- Base of a book cradle that shifts sideways, 60 mm each way, to keep the book's spine centred.
- All positions are from the plate's centre, x along the travel.
- Below: four MGN12H guide blocks at x ±80, y ±55, each with M3 threads on a 20 mm square.
- Two upright plates carry the cradle. They stand along the travel, with their inner faces at y ±72.
- Above: the foot of a lead screw's nut bracket, with two M4 screws at x −80, y ±16.
- A home sensor looks at its left end, which must lie at x −115.
- Load: a book's 80 N, up to 176 mm to either side of centre, besides the cradle's own weight.
- Matt black, since cameras look down on it. 60 a year.

Flatness and true edges matter here, because the plate sets both the guide blocks and the two uprights. I take 8 mm aluminium 6061, cut by laser with 1 mm to spare on each long edge. These two edges are then milled square, to 230 × 144 mm in all, and the plate is drilled and tapped. A laser's edge can lean by 0.1 mm over the 8 mm, which would tilt an upright by more than 1 mm in 100 mm of height.

The thickness comes from the edges. The uprights are screwed straight against them with four M4 screws a side, and 8 mm leaves 2 mm of metal above and below each thread. That saves brackets.

A book 176 mm off centre stands 96 mm outside the blocks. It lifts the far pair with 80 × 96 / 160 = 48 N, which the guides hold easily.

The middle carries nothing, so a window of 150 × 68 mm saves 0.2 kg. It leaves strips 38 mm wide over the blocks and is set 12 mm to the right, which keeps solid metal under the nut bracket. The left end stays plain as the sensor's target.

CAD program (FreeCAD, mm):

```python
"""Carriage plate. x and y run from its centre, z from the ground under the machine: its underside lies at z = 169."""

import FreeCAD as App
import Part
from FreeCAD import Vector

UP = Vector(0, 0, 1)
SIDES = (1, -1)
PITCH = {2.5: 0.45, 3: 0.5, 4: 0.7, 5: 0.8, 6: 1, 8: 1.25, 10: 1.5}
CLEAR = {2.5: 2.9, 3: 3.4, 4: 4.5, 5: 5.5, 6: 6.6, 10: 11}
GUIDE_H = 13
BLOCK_HOLES = 20
CRADLE_HALF = 90
CHEEK_T = 5
CARRIER_HALF, CARRIER_T = CRADLE_HALF - GUIDE_H - CHEEK_T, CHEEK_T
BED_Z = 150
BED_T = 6
BED_TOP = BED_Z + BED_T
CARRIAGE_Z, CARRIAGE_T, CARRIAGE_X, CARRIAGE_BOLTS = BED_TOP + GUIDE_H, 8, 115, (-104, -40, 40, 104)
CENTRING_RAIL_Y = 55
CENTRING_BLOCK_X = 80
CENTRING_NUT_X = -102
BRACKET_T = 3


def spot(x, y, z, way):
    """The place of a screw: the middle of the face that its head bears on, and the way that its head looks."""
    return Vector(x, y, z), way


def sunk(places, depth):
    return [(p - way * depth, way) for p, way in places]


def each(frames, points):
    return [f + p for f in frames for p in points]


def square(a):
    return [(i * a / 2, j * a / 2) for i in SIDES for j in SIDES]


def block_screws(grip):
    return [Vector(x, y, GUIDE_H + grip) for x, y in square(BLOCK_HOLES)]


CENTRING_RAILS = [Vector(0, s * CENTRING_RAIL_Y, BED_TOP) for s in SIDES]
CENTRING_BLOCKS = each(CENTRING_RAILS, [Vector(s * CENTRING_BLOCK_X, 0, 0) for s in SIDES])
NUT_FOOT_SCREWS = [spot(CENTRING_NUT_X + 22, s * 16, CARRIAGE_Z + CARRIAGE_T + BRACKET_T, UP) for s in SIDES]
CARRIAGE_SCREWS = [spot(x, s * (CARRIER_HALF + CARRIER_T), CARRIAGE_Z + CARRIAGE_T / 2, Vector(0, s, 0)) for s in SIDES for x in CARRIAGE_BOLTS]


def rounded_plate(length, width, radius, x=0):
    """A plate as thick as the carriage, with its upright edges rounded."""
    box = Part.makeBox(length, width, CARRIAGE_T, Vector(x - length / 2, -width / 2, CARRIAGE_Z))
    return box.makeFillet(radius, [e for e in box.Edges if e.BoundBox.ZLength > CARRIAGE_T / 2])


def drill(work, places, d, depth):
    """Holes from each place down into the work."""
    return work.cut([Part.makeCylinder(d / 2, depth, p, way * -1) for p, way in places])


def tap(work, places, d, depth):
    """Blind threads, with the tap drill's run-out under them."""
    work = drill(work, places, d, depth)
    return drill(work, places, round(d - PITCH[d], 1), depth + 3 * PITCH[d])


plate = rounded_plate(2 * CARRIAGE_X, 2 * CARRIER_HALF, 2)
plate = plate.cut(rounded_plate(150, 68, 15, x=12))
plate = drill(plate, [(p, UP) for p in each(CENTRING_BLOCKS, block_screws(CARRIAGE_T))], CLEAR[3], CARRIAGE_T)
plate = drill(plate, sunk(NUT_FOOT_SCREWS, BRACKET_T), 4, CARRIAGE_T)
plate = tap(plate, sunk(CARRIAGE_SCREWS, CARRIER_T), 4, 9)

result = plate
Part.show(result)
```
